An oven door's handle is a 25 mm tube lying parallel to the door, and one of these carries it at each end. The datum is the door's outer face, at the point where the tube enters the part. From there the door's edge is 101 mm outboard, and a stiffened strip 50 mm high, centred on the tube, runs 76 mm outboard; skin and stiffener together are 2.5 mm thick and can be reached from inside before the door is closed. Fingers need at least 35 mm behind the tube. Opening takes up to 45 N, shared by both ends, the door gets warm, no fixing may show from the front, and 6,000 are used a year.

With only 23 N on each end, feel and looks set the shape. I use a hollow zinc die casting with 2 mm walls, nickel-plated, open toward the door so that the core draws out.

The tube's axis is 52 mm off the door, which leaves 39.5 mm for fingers. The tube enters a blind socket, 25.3 mm wide and 11.7 mm deep. An M4 set screw presses on it from the door's side, where nobody sees it.

The body is 34 mm wide, inside the stiffened strip. It is 88 mm long at the door and slopes to 36 mm at its top, 68 mm out, so sleeves slide off. Two bosses at 57 and 68 mm outboard are tapped M4, 9 mm deep. A 10 mm screw through 2.5 mm of sheet engages 7.5 mm. The socket is formed by a slide, and the tapped holes are drilled afterwards.

CAD program (CadQuery, mm):

```python
"""Handle end."""

import math

import cadquery as cq

WALL = 2
HANDLE_D = 25
HANDLE_OUT = 52
HANDLE_IN = 11.5
END_BASE, END_TIP, END_W, END_H, END_BOSSES = 88, 36, 34, 68, (57, 68)
SOCKET_D, BOSS_TAP, BOSS_DRILL = HANDLE_D + 0.3, 9, 11.5
GRUB_X, GRUB_Z = 6.5, HANDLE_OUT - HANDLE_D / 2 - 8  # mouth of the set screw that holds the tube


def end_form(inset):
    """The handle end's outside, or its hollow one wall further in."""
    height = END_H - inset
    low = END_W / 2 - inset
    high = low - height / math.tan(math.radians(88.5))
    side = (
        cq.Workplane("XZ")
        .polyline([(inset, 0), (END_BASE - 1.3 * inset, 0), (END_TIP - 1.3 * inset, END_H), (inset + 0.8, END_H)])
        .close()
        .extrude(END_W, both=True)
    )
    return (
        cq.Workplane("YZ")
        .polyline([(-low, 0), (low, 0), (high, height), (-high, height)])
        .close()
        .extrude(END_BASE)
        .edges("|X and >Z")
        .fillet(7 - inset)
        .intersect(side)
    )


def end_casting():
    part = end_form(0).cut(end_form(WALL))
    for x in END_BOSSES:  # screw bosses
        depth = min(24, END_H * (END_BASE - x - 5) / (END_BASE - END_TIP))
        boss = (
            cq.Workplane("XZ", origin=(x, 0, 0))
            .polyline([(1.65, 0), (4, 0), (4.7, END_H), (0, END_H), (0, depth), (1.35, depth)])
            .close()
            .revolve(360, (0, 0), (0, 1))
        )
        part = part.union(boss)
    saddle = (  # the tube's saddle and end stop
        cq.Workplane("XZ")
        .polyline([(0, HANDLE_OUT), (HANDLE_IN + 2, HANDLE_OUT), (HANDLE_IN + 2.5, END_H), (0, END_H)])
        .close()
        .extrude(END_W, both=True)
    )
    grub_boss = (  # the set screw's boss
        cq.Workplane("XY", origin=(0, 0, GRUB_Z))
        .slot2D(2 * GRUB_X + 8, 8)
        .extrude(HANDLE_OUT - GRUB_Z, taper=-1.5)
    )
    socket = cq.Workplane("YZ", origin=(0, 0, HANDLE_OUT)).circle(SOCKET_D / 2).extrude(HANDLE_IN + 0.2)
    return part.union(saddle).union(grub_boss).intersect(end_form(0)).cut(socket)


bosses = cq.Workplane("XY").pushPoints([(x, 0) for x in END_BOSSES])
result = (
    end_casting()
    .cut(bosses.circle(3.3 / 2).extrude(BOSS_DRILL))
    .cut(bosses.circle(4 / 2).extrude(BOSS_TAP))
    .cut(cq.Workplane("XY", origin=(GRUB_X, 0, GRUB_Z)).circle(4 / 2).extrude(HANDLE_OUT - GRUB_Z))  # M4
)
```
